A hand lever on a cleanroom tool ends its stroke against a steel stop screw. This strip lies on top of the lever and takes that contact.

- Seat on the lever: flat, 105.5 × 15 mm, with two M4 threads on its centreline, 60 mm apart and equally far from the ends.
- Stop: a flat point 5.5 mm across, centred 5.5 mm from the front end. It must land flat.
- At contact the seat slopes 2° down towards the rear, while the stop stands vertical.
- Load on the stop: up to 510 N.
- Room above the seat at full stroke: 9 mm, including screw heads.
- Wiped with isopropanol, 15 to 40 °C. No charge needs to pass through it.
- 200 are needed a year.

The stop must land flat on a seat that slopes 2°, so the top is a shallow crown: 4.5 mm high at the ends and 5.5 mm in the middle. At 5.5 mm from the front end the crown climbs 1.95° towards the rear, which cancels the slope.

Plain acetal is enough, as no charge passes here. The point's 23.8 mm² carries 510 N at 21 MPa, well below acetal's yield.

The end is rounded by 2.5 mm and the point's edge begins 2.75 mm in, so the whole point finds the crown. The long top edges have a 2 mm radius.

The strip is milled from bar with a flat underside. The M4 heads sink into 90° countersinks, 9.2 mm across, with about 2.8 mm of plastic left under the cone.

The part in CadQuery (millimetres):

```python
"""Strip."""

import cadquery as cq

EDGE_R = 2
M4_CLEAR = 4.5
M4_SINK = 9.2
LEVER_W = 15
LEVER_END = 139.5
SEAT_X = 34
STRIP_L, STRIP_END_H, STRIP_H, STRIP_END_R = LEVER_END - SEAT_X, 4.5, 5.5, 2.5  # the crown meets the open stop squarely
STRIP_SCREWS = (STRIP_L / 2 - 30, STRIP_L / 2 + 30)


def strip_top(x):
    return STRIP_H - (STRIP_H - STRIP_END_H) * (2 * x / STRIP_L - 1) ** 2


strip = (
    cq.Workplane("XZ")
    .moveTo(0, 0)
    .lineTo(0, STRIP_END_H)
    .threePointArc((STRIP_L / 2, STRIP_H), (STRIP_L, STRIP_END_H))
    .lineTo(STRIP_L, 0)
    .close()
    .extrude(LEVER_W / 2, both=True)
)
strip = strip.edges("|Y").edges(">Z").fillet(STRIP_END_R)
strip = strip.faces("|Y").edges("not <Z").fillet(EDGE_R)
strip = (
    strip.copyWorkplane(cq.Workplane("XY", origin=(0, 0, strip_top(STRIP_SCREWS[0]) + 1)))
    .pushPoints([(x, 0) for x in STRIP_SCREWS])
    .cskHole(M4_CLEAR, M4_SINK + 2, 90)
)

result = strip
```
